The cutting edge across the bottom of a trenching bucket, one per bucket, 600 a year. It must cut 356 mm wide in stony soil.

Measure back from the mouth line along its inner face. Side walls 10 mm thick stand on that face, centred 161 mm either side of the middle, from the mouth line back. The floor sheet lies on it from 50 back and needs about 40 mm of lap. Three cast tooth holders straddle it at the middle and 120 mm either side. Their legs reach 82 back underneath and 32 back on top, and need room for a weld behind them.

A corner tooth can pry with 35 kN, square to the lip and 187 mm ahead of the mouth, without bending it for good.

Prying twists the bar. The load acts 219 mm from the bar's centre, and 87% goes to the near wall, about 6.7 kNm. For a section of 120 × 20 mm taken alone, that is 6,700,000 / (0.3 × 120 × 20²) = 465 MPa in shear. S355 yields at about 205, so I use wear steel of 450 HB, which the stony soil calls for anyway. The floor's lap helps as well.

The bar is 356 mm long and runs from 28 ahead of the mouth to 92 back. That gives the floor 42 mm of lap and leaves 10 mm behind the holders' lower legs for a weld.

The front is bevelled at 30° on the inner face, down to a 4 mm land that won't chip like a sharp edge. The bevel ends just ahead of the mouth line, so the walls stand on flat plate. Corners are rounded to 10 mm. The blank is plasma cut, the bevel milled, and the bar preheated for welding.

CAD program (CadQuery, mm):

```python
"""Lip."""

from math import radians, tan
import cadquery as cq

WIDTH = 356
LIP_T, LIP_W, LIP_AHEAD, LIP_R = 20, 120, 28, 10
BEVEL, LAND = 30, 4


def lip_section():
    """The corners of the bevelled bar, from the outer corner of its edge."""
    run = (LIP_T - LAND) / tan(radians(BEVEL))
    return [(-LIP_T, -LIP_AHEAD), (LAND - LIP_T, -LIP_AHEAD), (0, run - LIP_AHEAD), (0, LIP_W - LIP_AHEAD), (-LIP_T, LIP_W - LIP_AHEAD)]


outline = (
    cq.Workplane("YZ")
    .center(LIP_W / 2 - LIP_AHEAD, 0)
    .rect(LIP_W, WIDTH)
    .extrude(-LIP_T)
    .edges("|X")
    .fillet(LIP_R)
)

lip = (
    cq.Workplane("XY")
    .polyline(lip_section())
    .close()
    .extrude(WIDTH / 2, both=True)
    .intersect(outline)
)

result = lip
```
